Eight hollow rods lift the nozzles of a placing head. This part leads vacuum or blow-off air from a valve bank into the rods' moving upper ends. Heights are in mm from the motor block's flat top, on which it sits.

- Rods: two rows of four, 26 apart, 36 between rows. Their greased tails, 4 in diameter, end at 52 when raised and at 4 when lowered.
- Motor block: bores of 11 round the rods.
- Seal on the block: one rubber piece, 1.5 thick, with a disc of 16 round each rod and webs 3 wide along a rectangle of 78 x 36. Its rims need 0.3 of squeeze.
- Valve bank on top: foot 100 x 72, a 2 mm port over each rod, four screw holes at 52 x 64.
- Each nozzle is switched alone, between 60 kPa of vacuum and 0.05 MPa of pressure.

Yearly need: 600.

Each nozzle is switched alone, so each tail gets a chamber of its own; in a shared chamber all eight would suck and blow together.

The chambers are 6 in diameter and 54 deep, which leaves 1 round the tail and 2 above it when raised. A further 4 of metal closes them, and a 2 mm port goes through to the valve. That makes the block 58 high; its 100 x 72 outline matches the valve bank.

The underside has a recess 1.2 deep in the seal's outline, with 0.6 of room all round. The 1.5 rubber is squeezed by 0.3 there, between the discs' edge at 16 and the motor block's bores of 11. The middle of each disc stays free as a lip on the tail.

Four plain holes of 4.5 go right through the block outside the two rows of chambers, at 52 x 64 and centred on its outline, so that the valve bank's long M4 screws clamp bank, manifold and seal together. Without them nothing would squeeze the seal. They leave 1.75 of wall to the block's long sides. The block is milled from 6061-T6, chambers from below and ports from above.

The model, in build123d:

```python
"""Vacuum manifold. Each rod's tail ends in a chamber of its own, with a port to its valve.

The motor block's top lies at z = 1260, and the middle of the eight rods at x = 0, y = -123.
"""

import math
from build123d import *

NOZZLE_PITCH = 26
ROWS_Y = (-141, -105)
NOZZLE_STROKE = 48
MOTOR_BLOCK_Z = (1160, 1260)
TAIL_D = 4
TAIL_TOP = MOTOR_BLOCK_Z[1] + NOZZLE_STROKE + 4
MANIFOLD_Z = (MOTOR_BLOCK_Z[1], 1318)
VALVE_BANK = (100, 72, 28)
MANIFOLD_BOLTS = (52, 64)
SEAL_D = 16
SEAL_WEB = 3
SEAL_T = 1.5
SEAL_SQUEEZE = 0.3
GLAND_ROOM = 1.2
RIGHT = (1, 0, 0)
BACK = (0, 1, 0)
UP = (0, 0, 1)
ALONG, CUT = {"X": RIGHT, "Y": BACK, "Z": UP}, Mode.SUBTRACT


def about(centre, size):
    return centre - size / 2, centre + size / 2


def span(size):
    """A size lies about zero; a pair of ends is put in order."""
    return tuple(sorted(size)) if isinstance(size, (tuple, list)) else about(0, size)


def middle(ends):
    return sum(span(ends)) / 2


def extent(ends):
    return span(ends)[1] - span(ends)[0]


def row(centre, pitch, count):
    return [centre + pitch * (k - (count - 1) / 2) for k in range(count)]


def rectangle(u, v, radius=0):
    (u0, u1), (v0, v1) = span(u), span(v)
    return [(u0, v0, radius), (u1, v0, radius), (u1, v1, radius), (u0, v1, radius)]


def workplane(axis, at):
    """Sketches across X are drawn in y and z, across Y in x and z, across Z in x and y."""
    return {"X": Plane.YZ, "Y": Plane.XZ, "Z": Plane.XY}[axis].offset(-at if axis == "Y" else at)


def outline(points):
    """The sketch through corners (u, v) or (u, v, radius)."""
    corners, arcs = [Vector(*point[:2]) for point in points], []
    for k, (here, point) in enumerate(zip(corners, points)):
        if len(point) > 2 and point[2]:
            back, on = (corners[k - 1] - here).normalized(), (corners[(k + 1) % len(corners)] - here).normalized()
            half = math.radians(back.get_angle(on)) / 2
            leg, rise = point[2] / math.tan(half), point[2] / math.sin(half) - point[2]
            arcs.append([here + back * leg, here + (back + on).normalized() * rise, here + on * leg])
        else:
            arcs.append([here])
    edges = []
    for arc, following in zip(arcs, arcs[1:] + arcs[:1]):
        if len(arc) > 1:
            edges.append(Edge.make_three_point_arc(*arc))
        if (following[0] - arc[-1]).length > 1e-6:
            edges.append(Edge.make_line(arc[-1], following[0]))
    return Face(Wire(edges))


def prism(axis, points, along, mode=Mode.ADD):
    prisms(axis, [points], along, mode)


def prisms(axis, outlines, along, mode=Mode.ADD):
    """A pattern of sketches in one extrusion."""
    extrude([workplane(axis, span(along)[0]) * outline(points) for points in outlines], extent(along), dir=ALONG[axis], mode=mode)


def block(x, y, z, mode=Mode.ADD):
    prism("Z", rectangle(x, y), z, mode)


def rounds(axis, d, along, centres=((0, 0),), mode=Mode.ADD):
    """Round bosses at centres in the sketch."""
    circles = [workplane(axis, span(along)[0]).location * Pos(*centre) * Face(Wire.make_circle(d / 2)) for centre in centres]
    extrude(circles, extent(along), dir=ALONG[axis], mode=mode)


def bores(axis, d, along, centres=((0, 0),)):
    rounds(axis, d, along, centres, CUT)


def screw_holes(piece):
    """Cuts the holes that HOLES lists for this piece."""
    for kind in ("counterbore", "clear", "tapped"):
        if tools := [Solid.make_cylinder(d / 2, depth, Plane(mouth, z_dir=way)) for what, d, depth, mouth, way in HOLES[piece] if what == kind]:
            add(tools, mode=CUT)


NOZZLES = [(x, y) for y in ROWS_Y for x in row(0, NOZZLE_PITCH, 4)]


def seal_outline(room=0):
    with BuildSketch() as rings:
        with Locations((0, middle(ROWS_Y))):
            for web, mode in ((SEAL_WEB + room, Mode.ADD), (-SEAL_WEB - room, CUT)):
                Rectangle(3 * NOZZLE_PITCH + web, extent(ROWS_Y) + web, mode=mode)
        with Locations(*NOZZLES):
            Circle((SEAL_D + room) / 2)
    return rings.sketch


HOLES = {"Vacuum manifold": [("clear", 4.5, extent(MANIFOLD_Z), (x, y, MANIFOLD_Z[0]), UP)  # for the valve bank's M4 screws
                             for x in span(MANIFOLD_BOLTS[0]) for y in about(middle(ROWS_Y), MANIFOLD_BOLTS[1])]}

low = MANIFOLD_Z[0]
with BuildPart() as manifold:
    block(VALVE_BANK[0], about(middle(ROWS_Y), VALVE_BANK[1]), MANIFOLD_Z)
    extrude(Pos(0, 0, low) * seal_outline(GLAND_ROOM), SEAL_T - SEAL_SQUEEZE, mode=CUT)
    bores("Z", TAIL_D + 2, (low, TAIL_TOP + 2), NOZZLES)
    bores("Z", 2, MANIFOLD_Z, NOZZLES)
    screw_holes("Vacuum manifold")

result = manifold.part
```
